Eight round steel tines, 19.05 mm thick and 112 mm apart, form one jaw of a bag gripper, and two parallel bars like this one tie them into a row. Measured from the bar's middle, the tines cross it at right angles at 56, 168, 280 and 392 mm to each side; each has an M6 thread facing the bar and must not roll or tilt. Two swing arms carry the bar on its other side, at 224 mm to each side, with M8 threads. If the jaw is pressed against a load along the whole row, its cylinder loads the bar with 2 kN, or 250 N a tine. Moving weight should be low. Each gripper has four bars, which makes 480 a year.

The load is bending over the ends: the two outer tines hang beyond the swing arm by 56 and 168 mm, so the moment there is 250 x (56 + 168) = 56 N m. In a 19.05 mm square bar, less its 9 mm screw hole, that gives about 92 MPa. 6061-T6 yields at about 240 MPa, so aluminium is strong enough and saves two thirds of steel's weight. An outer tine that catches alone would bend the bar at about 870 N; I accept that.

The bar is sawn to 820 mm, 18 mm past the last tines' centres. At each tine a round saddle, 3 mm deep and of the tine's own diameter, is milled across it. The saddle keeps the tine square to the bar, so one M6 screw through a 6.6 mm hole is enough.

The 9 mm holes for the swing arms fall midway between two tines, where the section is full and the screw heads have room. The holes are drilled in a jig and the bar is anodised.

CAD program (OpenSCAD, mm):

```openscad
// Tine bar.

$fn = 96;

SWING_X = 224;
TINE = 19.05;
TINES = 8;
TINE_PITCH = 112;
BAR = 19.05;
BAR_LENGTH = 820;
TINE_SADDLE = 3;
BAR_Y = TINE / 2 - TINE_SADDLE + BAR / 2;
CLEAR_M6 = 6.6;
CLEAR_M8 = 9;
SIDES = [1, -1];
eps = 0.01;

TINES_AT = [for (k = [0 : TINES - 1]) TINE_PITCH * (k - (TINES - 1) / 2)];

// A hole across the bar, along y.
module bore(d, z) {
    translate([0, 0, z])
        rotate([90, 0, 0])
            cylinder(d = d, h = BAR + 2 * eps, center = true);
}

module saddle(z) {
    translate([0, -BAR_Y, z])
        rotate([0, 90, 0])
            cylinder(d = TINE, h = 2 * BAR, center = true);
}

difference() {
    cube([BAR, BAR, BAR_LENGTH], center = true);

    for (z = TINES_AT) {
        saddle(z);  // a saddle keeps each tine from rolling
        bore(CLEAR_M6, z);
    }

    for (side = SIDES)
        bore(CLEAR_M8, side * SWING_X);
}
```
